Each end of a handlebar carries a hand grip on an adjustable ball joint. This part joins the bar to the ball and forms the ball's inner seat. Distances run from the ball's centre toward the bar.

- Ball: 32 mm diameter. A separate cap presses it in from outside.
- Cap screws: three M4 on a 43 mm circle, 120° apart, reaching to 12 mm behind the ball's centre. One lies straight forward of the bar.
- Bar: 25.4 mm nominal, its end at 18.5 mm. A 5 mm cross pin at 27 mm, upright and square to the bar, holds it.
- The ball's neck, 18 mm thick, must sweep to 55° from the bar's line.
- Load: 200 N on the grip, 165 mm from the ball's centre.
- Workshop air, bare hands.
- 20 a year.

The grip load makes 33 N m, which the ball must hold by friction; that is to be tested. To let the screws squeeze it, the cup's face stops 1 mm short of the ball's centre. The neck then clears the seat's rim up to 59°.

It is turned from 6061 bar, from both ends. Outside it measures 54 mm round the screws and curves down to 34 mm at the bar, which leaves 4.3 mm of wall there. The bar's socket is 23.5 mm deep.

Between ball and bar the floor would be only 2.5 mm thick on the axis. A 14 mm hole takes out that thin middle and leaves at least 4 mm. The M4 threads are 12 mm deep, so the screws hold over 11 mm of aluminium.

The model, in OpenSCAD:

```openscad
// Ball cup. The origin is the ball's centre; the bar lies toward -z, forward is -x, and the cross pin runs along y.

$fn = 192;
eps = 0.01;

LEAD_IN = 0.5;
PITCH = 0.7;      // M4, ISO metric coarse
TAP_DRILL = 3.3;
BAR_D = 25.4;
BALL_D = 32;
BALL_GAP = 1;
CUP_D = 54;
CUP_L = 42;
CUP_NOSE_D = 34;
CUP_DOME = 22;
CUP_FLOOR = 18.5;
CUP_HOLE = 14;
CUP_PIN_Z = -27;
CUP_PIN_D = 5;
CUP_SCREWS = circle_of(21.5, [60, 180, 300]);
CUP_THREAD = 12;

CUP_DOME_R = (pow(CUP_L - CUP_DOME, 2) + pow((CUP_D - CUP_NOSE_D) / 2, 2)) / (CUP_D - CUP_NOSE_D);
CUP_DOME_ANGLE = asin((CUP_L - CUP_DOME) / CUP_DOME_R);
DOME_STEPS = 32;

function circle_of(radius, angles) = [for (a = angles) radius * [cos(a), sin(a)]];

// A chamfered hole from the origin toward -z.
module reamed(d, depth) {
    translate([0, 0, -depth])
        cylinder(d = d, h = depth + eps);
    translate([0, 0, -LEAD_IN])
        cylinder(r1 = d / 2, r2 = d / 2 + LEAD_IN + eps, h = LEAD_IN + eps);
}

// A chamfered blind thread with its tap drill three pitches deeper.
module tapped(d, depth) {
    reamed(d, depth);
    translate([0, 0, -depth - 3 * PITCH])
        cylinder(d = TAP_DRILL, h = depth + 3 * PITCH);
}

module cup_profile() {
    dome = [for (i = [0 : DOME_STEPS])
        [CUP_D / 2 - CUP_DOME_R, -CUP_DOME]
            + CUP_DOME_R * [cos(CUP_DOME_ANGLE * i / DOME_STEPS), -sin(CUP_DOME_ANGLE * i / DOME_STEPS)]];
    difference() {
        polygon(concat([[0, -CUP_L], [0, -BALL_GAP], [CUP_D / 2, -BALL_GAP]], dome));
        circle(d = BALL_D);
    }
}

module cup() {
    difference() {
        rotate_extrude() cup_profile();
        translate([0, 0, -CUP_L - 1])
            cylinder(d = CUP_HOLE, h = CUP_L + 1);
        translate([0, 0, -CUP_L])
            rotate([180, 0, 0])
                reamed(BAR_D, CUP_L - CUP_FLOOR);
        for (p = CUP_SCREWS)
            translate([p[0], p[1], -BALL_GAP])
                tapped(4, CUP_THREAD, $fn = 96);
        translate([0, 0, CUP_PIN_Z])
            rotate([90, 0, 0])
                cylinder(d = CUP_PIN_D, h = CUP_D + 2, center = true, $fn = 96);
    }
}

cup();
```
